Needed: 36,000 a year of a spring contact that brings 7 kV at up to 70 µA to a removable needle in an ionizer bar.

Datum: the cartridge's turning centre, x along the bar, heights from the plastic seat.
- Seat from x 18.5 to 25, with pegs of 1.5 mm at x 23, y 0 and y −6.
- The needle's post, 1.8 mm across, ends at height 1.7. It arrives at x 6.9, y −4 and turns about the centre to x 8, y 0. It must meet the contact all the way.
- Force on the post: 0.3 to 2 N, with the post up to 0.4 mm higher or lower.
- Two wires with 0.8 mm tinned cores are soldered on, each in its own place, clear of the plastic that ends at x 25.
- The channel wall is at y ±11.2.
- From x 12.4 to 20 the contact passes between plastic walls and a catch, which leave y ±2 free.
- An identical contact of the other sign sits half a turn round the centre. Keep at least 8 mm of air.
- 0 to 50 °C, some ozone.

One strip can be spring, fixing and solder tag, so the contact is stamped in a progressive die. Spring steel 301 gives the travel, and nickel plating takes the solder.

The leaf is 3 mm wide and 0.2 mm thick, with about 11 mm free, which gives some 0.8 N/mm. It is formed to stand 0.9 mm above its working height, so it presses with 0.7 N. With the post 0.4 mm out either way, the force stays between 0.4 and 1.0 N. At the deepest, 1.3 mm of bend gives about 620 MPa, which hard-rolled 301 carries.

The end widens into a slanted paddle that follows the post's arc. Its nearest edge is 12.7 mm from the opposite contact.

The root has two 1.6 mm holes, so it can't turn on its pegs. Beyond it a tag carries two 1.4 mm eyes, with centres 3 mm apart and 6 mm beyond the plastic, which keeps soldering heat away. The corners of paddle, root and tag are all rounded to 0.8 mm, since the whole strip is at 7 kV and sharp ones invite corona.

The part in build123d (millimetres):

```python
"""Contact. Leaf of 0.8 N/mm with a paddle for the needle's post, a staked root and a two-eyed solder tag that stands in free air.

Drawn as it sits under the post; free, the leaf stands 0.9 mm higher there."""

from build123d import *

SOCKET_W = 22
PEG_X = 23
PEG_HOLE = 1.6
TAG_X = 31
TAG_Y = -6
EYE_D = 1.4
LANE_EYE_Y = TAG_Y - 3  # second eye: each wire has an eye to itself
PEGS = [(PEG_X, 0), (PEG_X, TAG_Y)]
LEAF_W = 3
LEAF_T = 0.2
LEAF_R = 1
LEAF_KNEE = 17.5
LEAF_CREST = 14
LEAF_RISE = 1.5
PADDLE, PADDLE_R = [(10, -LEAF_W / 2), (8.5, -5.8), (5, -5.8), (7, LEAF_W / 2)], 0.8  # under the post's whole path


def rect(x0, x1, y0, y1, r=0):
    with BuildSketch() as sketch:
        with Locations(((x0 + x1) / 2, (y0 + y1) / 2)):
            RectangleRounded(x1 - x0, y1 - y0, r) if r else Rectangle(x1 - x0, y1 - y0)
    return sketch.sketch


def polygon(*points):
    with BuildSketch() as sketch:
        with BuildLine():
            Polyline(*points, close=True)
        make_face()
    return sketch.sketch


half, end = LEAF_W / 2, TAG_X + LEAF_W / 2
with BuildPart() as contact:
    with BuildSketch(Plane.XZ):
        with BuildLine():
            FilletPolyline((end, 0), (LEAF_KNEE, 0), (LEAF_CREST, LEAF_RISE), (0, LEAF_RISE), radius=LEAF_R)
            offset(amount=LEAF_T, side=Side.RIGHT)
        make_face()
    extrude(amount=SOCKET_W / 2, both=True)
    with BuildSketch() as plan:
        add(polygon(*reversed(PADDLE), (PEG_X, -half), (PEG_X, half)))
        add([rect(PEG_X - half, PEG_X + half, TAG_Y - half, half), rect(PEG_X, end, TAG_Y - half, TAG_Y + half)])
        add(rect(TAG_X - half, end, LANE_EYE_Y - half, TAG_Y))
        fillet(plan.vertices(), PADDLE_R)  # every corner, against corona
    extrude(amount=LEAF_RISE + LEAF_T, mode=Mode.INTERSECT)
    with Locations(*PEGS):
        Hole(PEG_HOLE / 2)
    with Locations((TAG_X, TAG_Y), (TAG_X, LANE_EYE_Y)):
        Hole(EYE_D / 2)

result = contact.part
```
